- The inner half of a telescope that sets the thigh length of a worn leg frame.
- Datum: the hip's swing axis; distances run down the leg.
- Top: a 14.1 mm socket, from 13 to 32 mm, with an M3 cross bolt at 21 mm.
- Bottom: slides in a tube of 14.4 mm bore, slit so that its M3 cross bolt can pinch. The bolt sits 11 mm below the tube's mouth. It must be able to stand anywhere from 90 to 150 mm, in steps of 15 mm or less.
- The tube is clear for 186 mm below its bolt.
- Both cross bolts run fore and aft.
- Load: 121 N along the leg, and knocks from walking.
- Set once for each wearer, with hand tools.
- Ten a year.

Drawn tube needs only sawing and drilling, so the rod is 14 mm 6061 with a 2 mm wall. It enters the socket with 0.1 mm of play, and the slit tube closes on it when the bolt is tightened.

Eight cross holes, 10 mm apart, run from 85 to 155 mm below the hip. They cover the range with 5 mm to spare at each end and leave 6.8 mm of metal between neighbours. A ninth, 8 mm from the top end, takes the socket's bolt. All are 3.2 mm and drilled in one jig, so that they line up.

The rod is 184 mm long and ends 197 mm below the hip. At the longest setting the tube's mouth is at 144 mm, so 53 mm of rod stays inside, nearly four diameters, and the joint does not wobble.

Under 121 N an M3 bolt bears on two 2 mm walls with 10 MPa.

The part in FreeCAD (millimetres):

```python
"""Thigh rod, at its height in the leg: Z runs up from the floor, and the hip's swing axis is at HIP_Z."""

import FreeCAD as App
import Part
from FreeCAD import Vector

HIP_Z = 807
M3_CLOSE = 3.2
FITTING_END = 32
SOCKET_DEPTH = 19
EYE_BELOW = 21
ROD_D, ROD_WALL = 14, 2
THIGH_PIN_Z, THIGH_ROD_END = 702, 610
THIGH_SETTINGS = range(-20, 60, 10)
Y = Vector(0, 1, 0)

THIGH_ROD_TOP = HIP_Z - FITTING_END + SOCKET_DEPTH

length = THIGH_ROD_TOP - THIGH_ROD_END
base = Vector(0, 0, THIGH_ROD_END)
tube = Part.makeCylinder(ROD_D / 2, length, base)
tube = tube.cut(Part.makeCylinder(ROD_D / 2 - ROD_WALL, length, base))

holes = [HIP_Z - EYE_BELOW, *(THIGH_PIN_Z - step for step in THIGH_SETTINGS)]
for z in holes:
    tube = tube.cut(Part.makeCylinder(M3_CLOSE / 2, 2 * ROD_D, Vector(0, -ROD_D, z), Y))

result = tube
Part.show(result)
```
